Petrol is poured into a steel tank through this part, which also carries the cap and a strainer basket.

From the tank's outer surface upward:
- The tank top is flat there, 0.9 mm sheet; the joint must be fuel-tight.
- The cap has an M56 × 2 inside thread, 8 mm deep, and a skirt 70 mm across. It seals on the part's upper end.
- The strainer hangs by a rim 49.4 mm in diameter and 2 mm thick; its basket is 46.4 mm in diameter. It must lift out by hand and not touch the cap's seal.
- During assembly the tank slides under a bar 15 mm above its top.

The part sees petrol inside and rain outside. 40,000 a year.

Everything here is round and threaded, so I turn the neck from S235 tube, which welds well to the tank.

It stands 12 mm above the tank, so it passes 3 mm under the bar. The upper 8 mm carry the M56 × 2 thread, for the cap's full depth. Below it the neck is 52 mm in diameter, which leaves 4 mm under the cap's skirt for the weld. The same diameter goes 4 mm down through the sheet and centres the neck in its hole.

The bore is 47 mm, so the basket has 0.3 mm of play all round. At the top a seat 50 mm in diameter and 3 mm deep takes the strainer's rim; being 2 mm thick, the rim stays 1 mm below the end face. The chamfer on the thread and the seat leave a ring 1.5 mm wide for the cap's seal. That is narrow, so the end face must be cut clean and kept free of knocks.

CAD program (CadQuery, mm):

```python
"""Filler neck."""

import cadquery as cq

NECK_D = 52
NECK_BORE = 47
NECK_THREAD = 56
NECK_H = 12
NECK_SEAT, NECK_SEAT_H = 50, 3  # for the strainer

NECK_PROFILE = [(NECK_THREAD / 2 - 1.5, NECK_H), (NECK_THREAD / 2, NECK_H - 1.5), (NECK_THREAD / 2, 4), (NECK_D / 2, 4), (NECK_D / 2, -4)]
NECK_INSIDE = [(NECK_SEAT / 2, NECK_H), (NECK_SEAT / 2, NECK_H - NECK_SEAT_H), (NECK_BORE / 2, NECK_H - NECK_SEAT_H), (NECK_BORE / 2, -4)]

neck = (
    cq.Workplane("XZ")
    .polyline([*NECK_PROFILE, *NECK_INSIDE[::-1]])
    .close()
    .revolve(360, (0, 0, 0), (0, 1, 0))
)

result = neck
```
